Driven by a hardened three-start worm, this 30-tooth wheel delivers 71 N m at 175 rpm in hot oil, and 177 N m for a moment at a loaded start. The worm's axis crosses 50.8 mm from the wheel's, in the plane x = 0; it is right-handed, 30.6 mm outside and 18.4 at the root, with 8.21 axial pitch, 17° lead angle and 20° normal pressure angle, and its threads are 0.25 mm thinner than half the pitch, for backlash. On the shaft, the wheel presses onto a 32 mm seat against a shoulder at x = 16, turns a 10 x 8 x 40 key that reaches 19 mm from the axis, and is backed by a bearing at x = -34, whose cage runs close by. It must pass an 86 mm opening. The shop makes 4,000 a year, and its hobbing machine cannot cut worm wheels.

Sliding on hard steel under load calls for a bearing bronze, here CuSn12, cast against chills in one piece with the hub.

The start's torque puts about 4,500 N on the teeth, so they wrap the worm and touch it along lines. A helical wheel from the hobbing machine would touch at a point. The teeth are milled on five axes instead, located from the finished bore and face. They are eased by 0.04 mm at the ends of the 18 mm face, so that no edge bears and oil is drawn in.

The rim is 82.2 mm across, which clears the opening by 1.9 mm a side. Its throat is 80.8 mm and leaves 1.2 mm to the worm's root.

The hub is 50 mm long and fills the space from shoulder to bearing. Along the key, its 50 mm diameter leaves 5 mm over the broached slot. A 3 mm chamfer at the far end clears the bearing's cage.

CAD program (CadQuery, mm):

```python
"""Worm wheel. Throated bronze wheel in one piece with its hub, keyed toward its own +x; its z is the brief's x, along the shaft"""

import math
import cadquery as cq

CENTRES = 50.8
CHAMFER = 0.5
UNDERCUT_R = 1
MODULE, STARTS, TEETH = 2.5, 3, 30
LEAD_ANGLE = 17
PRESSURE_ANGLE = 20
WORM_D = 30.6
WHEEL_D, FACE_W, RIM_BEVEL = 82.2, 18, 2.5
THROAT_D, THROAT_R, TIP_ROOM = 80.8, 12, 0.6
CROWN = 0.04  # eases the teeth's ends, so that oil is drawn in and no edge bears
HOB_D = WORM_D + 2 * TIP_ROOM
AXIAL_PITCH = math.pi * MODULE / math.cos(math.radians(LEAD_ANGLE))
LEAD = STARTS * AXIAL_PITCH
FLANK = math.atan(math.tan(math.radians(PRESSURE_ANGLE)) / math.cos(math.radians(LEAD_ANGLE)))
WORM_PITCH_D = LEAD / math.pi / math.tan(math.radians(LEAD_ANGLE))
WHEEL_PITCH_D = TEETH * AXIAL_PITCH / math.pi
RIM_TURN = -360 / 4 / TEETH  # puts a tooth in the worm's groove
NECK_D = 18
KEYWAY_TURN = 12
WHEEL_SHOULDER_X = 16
HUB_BORE, HUB_L, HUB_BOSS_D, HUB_R, CAGE_ROOM = 32, 50, 50, 2, 3
KEY_W = 10
KEY_HUB = 3.3
FAR_CONE_X = WHEEL_SHOULDER_X - HUB_L


def slope(degrees):
    return math.tan(math.radians(degrees))


def step_up(d, z, way=1, edge=CHAMFER, angle=45):
    """The chamfered start of a diameter at z, which runs on along way."""
    return [(d - 2 * edge * slope(angle), z), (d, z + way * edge)][::way]


def mouth(d, z, way=1, edge=CHAMFER, angle=45):
    """The same for a bore."""
    return [(d + 2 * edge * slope(angle), z), (d, z + way * edge)][::way]


WHEEL_FAR = [*step_up(HUB_BOSS_D, FAR_CONE_X, edge=CAGE_ROOM), (HUB_BOSS_D, -FACE_W / 2), *step_up(WHEEL_D, -FACE_W / 2, edge=RIM_BEVEL)]
WHEEL_NEAR = [*step_up(WHEEL_D, FACE_W / 2, -1, RIM_BEVEL), (HUB_BOSS_D, FACE_W / 2), *step_up(HUB_BOSS_D, WHEEL_SHOULDER_X, -1)]
WHEEL_INSIDE = [*mouth(HUB_BORE, FAR_CONE_X), *mouth(HUB_BORE, WHEEL_SHOULDER_X, -1, UNDERCUT_R)]


def turned(profile):
    """A body of revolution about z, from its corners."""
    return (
        cq.Workplane("XZ")
        .polyline([(d / 2, z) for d, z in profile])
        .close()
        .revolve(360, (0, 0, 0), (0, 1, 0))
    )


def is_hub_corner(edge):
    """Whether an edge is where the hub's boss meets a side of the rim."""
    return (
        edge.geomType() == "CIRCLE"
        and abs(edge.radius() - HUB_BOSS_D / 2) < 1e-3
        and abs(abs(edge.Center().z) - FACE_W / 2) < 1e-3
    )


def gap_edge(z, radius, side):
    """The angle out to which a hob shaped like the worm sweeps one side of a gap, at height z and this radius of the wheel."""
    reach = []
    for r in (HOB_D / 2 - k * (HOB_D - NECK_D) / 200 for k in range(101)):
        x = CENTRES - math.sqrt(max(r * r - z * z, 0))
        if x <= radius + 1e-6:
            flank = AXIAL_PITCH / 4 + CROWN * (2 * z / FACE_W) ** 2 + (WORM_PITCH_D / 2 - r) * math.tan(FLANK) + side * LEAD * math.asin(z / r) / math.tau
            swing = math.acos(min(x / radius, 1))
            reach.append(2 * flank / WHEEL_PITCH_D + abs(swing - 2 * radius * math.sin(swing) / WHEEL_PITCH_D))
    return side * math.degrees(max(reach))


def gap_point(z, radius, side):
    angle = math.radians(gap_edge(z, radius, side))
    return radius * math.cos(angle), radius * math.sin(angle)


def tooth_gap():
    """One gap of the wheel, lofted through slices across its face; it wraps the worm, so they touch along lines."""
    slices = []
    for z in (k * (FACE_W + 1) / 8 for k in range(-4, 5)):
        root = CENTRES - math.sqrt(HOB_D**2 / 4 - z * z)
        radii = [root + (WHEEL_D / 2 + 0.4 - root) * (k / 8) ** 1.5 for k in range(9)]
        left, right = [[gap_point(z, radius, side) for radius in radii] for side in (-1, 1)]
        outline = (
            cq.Workplane("XY", origin=(0, 0, z))
            .spline(left)
            .lineTo(*right[-1])
            .spline(right[-2::-1], includeCurrent=True)
            .close()
        )
        slices.append(outline.val())
    return cq.Solid.makeLoft(slices)


throat = cq.Workplane(obj=cq.Solid.makeTorus(THROAT_D / 2 + THROAT_R, THROAT_R))
keyway = cq.Workplane("XY").box(HUB_BORE / 2 + KEY_HUB, KEY_W, 2 * HUB_L, centered=(False, True, True))
gaps = cq.Workplane("XY").polarArray(0, RIM_TURN - KEYWAY_TURN, 360, TEETH).eachpoint(tooth_gap())

wheel = (
    turned(WHEEL_FAR + WHEEL_NEAR + WHEEL_INSIDE[::-1])
    .edges()
    .filter(is_hub_corner)
    .fillet(HUB_R)
    .cut(throat)
    .cut(keyway)
    .cut(gaps)
)

result = wheel
```
